A patient holds a cross bar at the end of a robot arm, and this piece joins the bar to the arm's last tube while letting the therapist turn it to suit the wrist. Measured from the tube's end, the 29.9 mm tube has a ring groove with index holes 70 mm back, for an M6 thumb screw with a dog point; the 16 mm bar crosses the axis 22 mm beyond the end, turned 40° from the screw, and its rubber grips start 22 mm from the axis. It carries 4 kg of arm weight and up to 30 N m of twist about the tube, is wiped with disinfectant, and is made 60 times a year.

Everything but three cross holes is round, so this is a turned aluminium bar, anodised for cleaning.

The diameter of 42 mm follows from the screw that runs in the tube's groove. Over a 30 mm bore it leaves a 6 mm wall, one full diameter of M6 thread, and it stays 1 mm clear of the grips. A thumb screw can't carry the twist as well. It would take it at its point, 11.7 mm from the axis, with 30 / 0.0117 = 2.6 kN sideways. Where the screw leaves its thread, 3.3 mm from the middle of the point, this load would bend it with 8.6 N m. That is about 800 MPa in the core of an M6 thread, and even a grade 8.8 screw yields at 640 MPa. So a 6 mm hole runs right across the piece, 30 mm from the tube's end, for a quick-release steel pin through sleeve and tube. The pin takes 1 kN at each wall, 35 MPa in shear. The tube's designer is asked for four such cross holes, 45° apart and in line with the index holes. They leave only about 40% of the tube's wall at that height, so this joint has to be tested at full torque. A set screw locked in the thumb screw's place, with its end in the groove but clear of the floor, keeps the piece on while it is turned.

The bore takes 80 mm of tube, which keeps the grip from rocking in its 0.1 mm of play and leaves 10 mm of sleeve beyond the screw. It is 81 mm deep, because in a bore of just 80 mm a slightly long tube would meet the floor before the holes line up. Below the bore the bar stays solid for 41 mm. The 16.1 mm cross hole for the glued grip bar then has 13 mm of metal above it and 12 mm below. The outer edges have 2 mm chamfers, as hands pass over them.

The part in CadQuery (millimetres):

```python
"""Hand piece. z runs up the arm, and the tube's end lies at z = -700; the set screw is on the +x side."""

import cadquery as cq

SLIDE_D = 29.9
FORE_SLIDE_END = -700
HAND_FLOOR = FORE_SLIDE_END - 1  # a slightly long tube doesn't meet it before the holes line up
HAND_PIN_D, HAND_PIN_Z = 6, FORE_SLIDE_END + 30  # the quick-release pin, which carries the twist
HAND_D, HAND_TOP, HAND_END, HAND_SCREW_Z, GRIP_Z, WRIST_ANGLE = 42, -620, -742, -630, -722, -40
GRIP_BAR_D = 16
LEAD_IN = 0.5

r, bore = HAND_D / 2, SLIDE_D / 2 + 0.05

sleeve = (
    cq.Workplane("XZ")
    .polyline([
        (0, HAND_END),
        (r - 2, HAND_END),
        (r, HAND_END + 2),
        (r, HAND_TOP - 2),
        (r - 2, HAND_TOP),
        (bore + LEAD_IN, HAND_TOP),
        (bore, HAND_TOP - LEAD_IN),
        (bore, HAND_FLOOR),
        (0, HAND_FLOOR),
    ])
    .close()
    .revolve(360, (0, 0, 0), (0, 1, 0))
)

screw_hole = cq.Workplane("YZ", origin=(r, 0, HAND_SCREW_Z)).circle(6 / 2).extrude(-9)
pin_hole = cq.Workplane("YZ", origin=(0, 0, HAND_PIN_Z)).circle(HAND_PIN_D / 2).extrude(HAND_D, both=True)
grip_hole = (
    cq.Workplane("YZ", origin=(0, 0, GRIP_Z))
    .circle((GRIP_BAR_D + 0.1) / 2)
    .extrude(HAND_D, both=True)
    .rotate((0, 0, 0), (0, 0, 1), WRIST_ANGLE)
)

result = sleeve.cut(screw_hole).cut(pin_hole).cut(grip_hole)
```
